Needed: 600 rigid ring fingers a year for an electric prosthetic hand. The finger hangs under a steel tongue, 2.5 mm thick, that has holes for two 2 mm rivets 12 mm apart and ends 16.5 mm ahead of the rear one. From that rear hole, at the tongue's underside, the mouth of a rubber finger tip lies 46.5 mm ahead and 19.5 mm below, and its axis points forward and 67 degrees down. The tip has a pocket 5.26 x 5.06 mm wide and 11.53 mm deep with a round end, and its edges are rounded by 1 mm. A blow can load the tip with 141 N in the opening direction, and a soft glove lies over the finger.

The finger is a curved bar loaded in its own plane, so a flat plate gives the shape at once. It is laser-cut from 5 mm 7075-T6, which suits the pocket's 5.06 mm, and needs no mould. The edges are rounded by 1 mm for the glove's sake and to match the pocket, and the piece is anodised.

Under the tongue the bar is 5 mm deep, with two 2.1 mm rivet holes through it. Ahead of the tongue its back steps up by 1 mm, then curves down to the tip. It ends in a tenon 5.2 mm wide and 11.5 mm long, which leaves 0.03 mm for glue.

Where the bar leaves the tongue, 141 N at a lever of 41 mm make 5.8 N m. On 19 mm³ that is about 300 MPa, against a yield of some 500. The front rivet hole leaves only 2.9 mm of metal across. The tongue relieves it, but a load test should look there first.

The model, in build123d:

```python
"""Ring finger. Forward is -x, up is +y; y = 0 is the tongue's underside, and the rear rivet hole lies at x = -3.3."""

from math import asin, atan2, cos, degrees, dist, radians, sin
from build123d import *

def polar(r, angle, about=(0, 0)):
    return (about[0] + r * cos(radians(angle)), about[1] + r * sin(radians(angle)))


def heading(a, b):
    return degrees(atan2(b[1] - a[1], b[0] - a[0]))


FINGER_T = 5
SMALL_EDGE_R = 1
TENON_W, TENON_L = 5.2, 11.5
RING_TIP = ((-49.8, -19.5), 247)
RIVETS_AT = (3.3, 15.3)
RIVET_HOLE = 2.1
BAR_DEEP = 5
UNDER_TONGUE = [(-2.6, -BAR_DEEP / 2, BAR_DEEP / 2), (-21.1, 2.5, -2.5)]  # the finger's rear end, and the step beyond the tongue


def belt(*circles):
    """The outline of a belt laid anticlockwise round circles (x, y, r); a negative r is a hollow."""
    runs = []
    for (x, y, r), (u, v, s) in zip(circles, circles[1:] + circles[:1]):
        way = heading((x, y), (u, v)) - degrees(asin((s - r) / dist((x, y), (u, v))))
        runs.append((polar(r, way - 90, (x, y)), polar(s, way - 90, (u, v)), way))
    with BuildSketch(mode=Mode.PRIVATE) as outline:
        with BuildLine():
            for (start, end, way), (onward, _, _) in zip(runs, runs[1:] + runs[:1]):
                Line(start, end)
                TangentArc(end, onward, tangent=polar(1, way))
        make_face()
    return outline.sketch


def rims(part, *heights):
    return [e for z in heights for e in part.edges().filter_by_position(Axis.Z, z - 0.001, z + 0.001) if e.bounding_box().size.Z < 0.001]


def finger_tip(mouth, way):
    return (*polar(TENON_L - TENON_W / 2, way, mouth), TENON_W / 2)


def finger_end(mouth, way, back_r, pad_r):
    """Belt circles for a finger's end: the last curve of its back, the parallel tenon in the rubber tip, the first curve of its pad side."""
    start = polar(-0.5, way, mouth)
    return [(*polar(back_r - TENON_W / 2, way + 90, start), back_r), finger_tip(mouth, way), (*polar(pad_r + TENON_W / 2, way + 90, start), -pad_r)]


def ring_outline():
    return belt(*UNDER_TONGUE, (-24.3, -1.5, 2.5), (-34.8, -6, 7), *finger_end(*RING_TIP, 18, 14), (-33.3, -BAR_DEEP - 4, -4))


outline = ring_outline()

with BuildPart() as finger:
    extrude(outline, FINGER_T)
    fillet(rims(finger, 0, FINGER_T), SMALL_EDGE_R)
    with BuildSketch(Plane.XZ):
        with Locations([(-at, FINGER_T / 2) for at in RIVETS_AT]):
            Circle(RIVET_HOLE / 2)
    extrude(amount=BAR_DEEP, mode=Mode.SUBTRACT)

result = finger.part
```
